The straight middle of a robot's forearm, between a bend at the elbow and a ring at the wrist. Length is measured from the elbow's shoulder.

- Each neighbour has an 85.6 mm spigot, 40 mm long, behind a 90 mm shoulder. The shoulders face each other at 0 and 454.5 mm.
- Three 4 mm pins enter each spigot radially, 120° apart and in line at both ends, at 20 and 434.5 mm. They set the distance between the neighbours, to which the wrist is calibrated.
- The outside should run flush with the shoulders.
- A 5.4 mm cable harness in a braid runs inside; a strap holds a hose on the outside.
- Load: 320 N m bending at the elbow, when its brake stops the arm in an emergency; 70 N m twist.
- Weld spatter, dust, cleaning cloths.
- One per robot, 300 a year.

Nothing here changes along the length, so a drawn tube cut to length is the cheapest shape that works. A stock size of 90 × 2 mm in 6061-T6 runs flush with the shoulders and slides over the spigots with 0.2 mm all round. That gap takes epoxy and absorbs the variation of a drawn bore.

With the pin holes taken out, the section still has about 11,400 mm³ against bending: 320,000 / 11,400 = 28 MPa. A thicker wall would add weight far out on the arm for no need.

The pins must set the length. If the sawn ends touched the shoulders as well, the two would fight. So the tube is 453.9 mm long and stays 0.3 mm off each shoulder; epoxy fills the seams. The six holes are drilled and reamed to 4 mm in one jig, which keeps both ends in line. Paint covers the outside.

The part in FreeCAD (millimetres):

```python
"""Forearm tube."""

import math
import FreeCAD as App
import Part
from FreeCAD import Vector

FOREARM = 586
BRANCH_X = 57
ELBOW_SEAM = 73
TUBE_D, TUBE_WALL = 90, 2
END_RING_LIP = 1.5
TUBE_L = FOREARM - ELBOW_SEAM - END_RING_LIP - BRANCH_X
TUBE_END_GAP = 0.3  # filled with epoxy: the pins place the tube, and its sawn ends stay off the shoulders
SPIGOT_L = 40
SPIGOT_BORE = 78
TUBE_PIN = 4
PINS_AN_END = 3


def radial_holes(r, z, angles, d, depth):
    """Holes through a round wall of that outer radius."""
    holes = []
    for angle in angles:
        a = math.radians(angle)
        out = Vector(math.cos(a), math.sin(a), 0)
        holes.append(Part.makeCylinder(d / 2, depth + 1, out * (r - depth) + Vector(0, 0, z), out))
    return holes


def tube_pin_holes(z):
    """The pins centre the tube on a spigot, set the wrist's first axis parallel to the elbow's while the epoxy cures, and back up the bond."""
    return radial_holes(TUBE_D / 2, z, range(0, 360, 360 // PINS_AN_END), TUBE_PIN, (TUBE_D - SPIGOT_BORE) / 2 + 1)


TUBE_PIN_HOLES = [h for z in (SPIGOT_L / 2, TUBE_L - SPIGOT_L / 2) for h in tube_pin_holes(z)]

length = TUBE_L - 2 * TUBE_END_GAP
tube = Part.makeCylinder(TUBE_D / 2, length, Vector(0, 0, TUBE_END_GAP))
tube = tube.cut(Part.makeCylinder(TUBE_D / 2 - TUBE_WALL, length + 2, Vector(0, 0, TUBE_END_GAP - 1)))
tube = tube.cut(TUBE_PIN_HOLES)

result = tube
Part.show(result)
```
